Body of one belt lane on a docking vehicle; carries 100 kg. Datum: lane centre, tray floor's top; y along the belts.

- Frame rails under the floor: M5 nuts at x ±153, y ±236. Motor beam below: y −100.
- Two shafts: y ±207.5, z 41. Bearing blocks stand on side faces at x ±181, which stop the outer rings (32) and clear the inner ones (17.5). Far ones (+y) shift 3 each way.
- Block screws: M5 at y −233.5, −181.5; M4 at 145.5, 167.5. Tensioner: M4 at y 120, z 30 and 52.
- Belt rails: M4 at ±152, ±70. Sensor stands: M4 at x 79, y ±122, ±162. Leads: 9 mm grommets at (97, −204), (97, 80).
- Guides: M4 at x ±194, y 0, ±112, ±224, seat z 90.6.
- A 16 mm belt at x −93 drops from the near shaft, 30° inward.

Lane pitch 412; walls at y ±246. 180 yearly.

The tray spans 472 mm between its frame screws. With 981 N spread along it, the bending moment is 58 N·m. A flat 1.9 mm floor would reach 263 MPa, where DC01 can yield. With the sides folded up about 90 mm, the two cheeks alone bring it to about 11 MPa.

So floor, cheeks and outward lips are one hat, laser cut from 1.9 mm DC01 and bent four times. One sheet then fixes the shafts, belt rails and guides relative to each other. It is 410 mm wide over the lips, which leaves 2 mm between lanes, and 488 mm long.

The cheeks have 26 mm holes at the shafts. A bearing shifted by 3 mm still has its outer ring on metal nearly all round; the lap runs out at one point only, since 16 − 3 = 13 mm. Its inner ring stays clear.

The frame holes are 6.6 mm for M5, because a welded frame is never exact. A 24 x 56 mm window passes the slanting belt. Most M4 holes are sized for clinch nuts, so few loose nuts have to be held.

The part in FreeCAD (millimetres):

```python
"""Lane tray. Floor, both cheeks and their lips in one piece; the floor's top is z = 0."""

import math
import FreeCAD as App
import Part
from FreeCAD import Vector

SKIN = 1.21
SHEET = 1.9
TUBE = 25.4
CLEAR = {3: 3.4, 4: 4.5, 5: 5.5, 6: 6.6, 8: 9, 10: 11}
CLINCH = {3: 4.2, 4: 5.4, 5: 6.4, 6: 8.7}
WIDTH = 500
HEIGHT = 875
HALF_W = WIDTH / 2
INSIDE_W = HALF_W - SKIN
LANE_PITCH = 412
TRAY_Z = 781
RAIL_Y = INSIDE_W - TUBE / 2
SHAFT_Y = 207.5
SHAFT_Z = 822
DRIVE_BELT_X = -93
DRIVE_BELT_W = 16
CHEEK_X, TRAY_L, TRAY_LIP_X, TRAY_SCREW_X = 181, 488, 205, 153
BLOCK_BORE = 26
BLOCK_SCREWS = (40, 62)
FIXED_BLOCK_SCREWS = (-26, 26)
JACK_Y = 120
JACK_SCREW_Z = 11
RAIL_SCREW = (152, 70)
LANE_TILT = 30
STAND_X = 91
STAND_Y = 142
STAND_SCREW_X = 12
STAND_SCREW_Y = 20
GROMMET_X, GROMMET_OFF, GROMMET_HOLE = 97, -62, 9
GUIDE_TOP = HEIGHT - 2.2
GUIDE_SLOT_X = 12
GUIDE_SLOT_PITCH = 112
GUIDE_SLOT_Y = [k * GUIDE_SLOT_PITCH for k in range(-2, 3)]


def grid(dx, dy, x=0, y=0):
    """The four corners of a rectangle about x, y."""
    return [(x + i * dx / 2, y + j * dy / 2) for i in (-1, 1) for j in (-1, 1)]


def holes(spots, d, z=0, depth=12):
    """Round holes along z that reach so deep to each side of the height z."""
    return [Part.makeCylinder(d / 2, 2 * depth, Vector(x, y, z - depth)) for x, y in spots]


def cheek_holes(spots, d, depth=TRAY_LIP_X):
    """Round holes along x, through both cheeks; the spots are y, z."""
    return [Part.makeCylinder(d / 2, 2 * depth, Vector(-depth, y, z), Vector(1, 0, 0)) for y, z in spots]


def window(x, y, w, h, r, depth=12):
    box = Part.makeBox(w, h, 2 * depth, Vector(x - w / 2, y - h / 2, -depth))
    return box.makeFillet(r, [e for e in box.Edges if e.BoundBox.ZLength > depth])


def folded(line, t, length, r=None):
    """A folded sheet along y: one face follows the line in x, z, the metal lies to its left, r is the inside radius."""
    r, face = r or t, [Vector(x, 0, z) for x, z in line]
    lefts = [Vector(a.z - b.z, 0, b.x - a.x).normalize() for a, b in zip(face, face[1:])]
    back = [p + (a + b) * (t / (1 + a.dot(b))) for p, a, b in zip(face, lefts[:1] + lefts, lefts + lefts[-1:])]
    outline = Part.makePolygon(face + back[::-1] + face[:1])
    outline.translate(Vector(0, -length / 2, 0))
    sheet = Part.Face(outline).extrude(Vector(0, length, 0))
    inner, outer = [], []
    for p, q, a, b in zip(face[1:], back[1:], lefts, lefts[1:]):
        right_turn = a.x * b.z - a.z * b.x < 0
        inner.append(p if right_turn else q)
        outer.append(q if right_turn else p)
    for corners, radius in ((inner, r), (outer, r + t)):
        edges = [e for e in sheet.Edges if any((e.CenterOfMass - c).Length < 0.01 for c in corners)]
        sheet = sheet.makeFillet(radius, edges)
    return sheet


TRAY_TOP = GUIDE_TOP - SKIN
TRAY_SCREWS, RAIL_SCREWS = grid(2 * TRAY_SCREW_X, 2 * RAIL_Y), grid(2 * RAIL_SCREW[0], 2 * RAIL_SCREW[1])
STAND_SCREWS = [(STAND_X - STAND_SCREW_X, y + k * STAND_SCREW_Y) for y in (-STAND_Y, STAND_Y) for k in (-1, 1)]
GUIDE_SCREWS = [(k * (LANE_PITCH / 2 - GUIDE_SLOT_X), y) for k in (-1, 1) for y in GUIDE_SLOT_Y]
GROMMETS = [(GROMMET_X, y + GROMMET_OFF) for y in (-STAND_Y, STAND_Y)]

top, up = TRAY_TOP - TRAY_Z, SHAFT_Z - TRAY_Z
half = [(CHEEK_X + SHEET, -SHEET), (CHEEK_X + SHEET, top - SHEET), (TRAY_LIP_X, top - SHEET)]
tray = folded([(-x, z) for x, z in half[::-1]] + half, SHEET, TRAY_L)

cuts = holes(TRAY_SCREWS, CLEAR[6])  # M5, with play for the welded frame
cuts += holes(RAIL_SCREWS + STAND_SCREWS, CLINCH[4])
cuts += holes(GROMMETS, GROMMET_HOLE)
cuts.append(window(DRIVE_BELT_X, -SHAFT_Y + up * math.tan(math.radians(LANE_TILT)), DRIVE_BELT_W + 8, 56, 4))
cuts += cheek_holes([(k * SHAFT_Y, up) for k in (-1, 1)], BLOCK_BORE)
cuts += cheek_holes([(y - SHAFT_Y, up) for y in FIXED_BLOCK_SCREWS], CLEAR[5])
cuts += cheek_holes([(SHAFT_Y - y, up) for y in BLOCK_SCREWS], CLINCH[4])
cuts += cheek_holes([(JACK_Y, up + k * JACK_SCREW_Z) for k in (-1, 1)], CLEAR[4])
cuts += holes(GUIDE_SCREWS, CLINCH[4], top)

result = tray.cut(cuts)
Part.show(result)
```
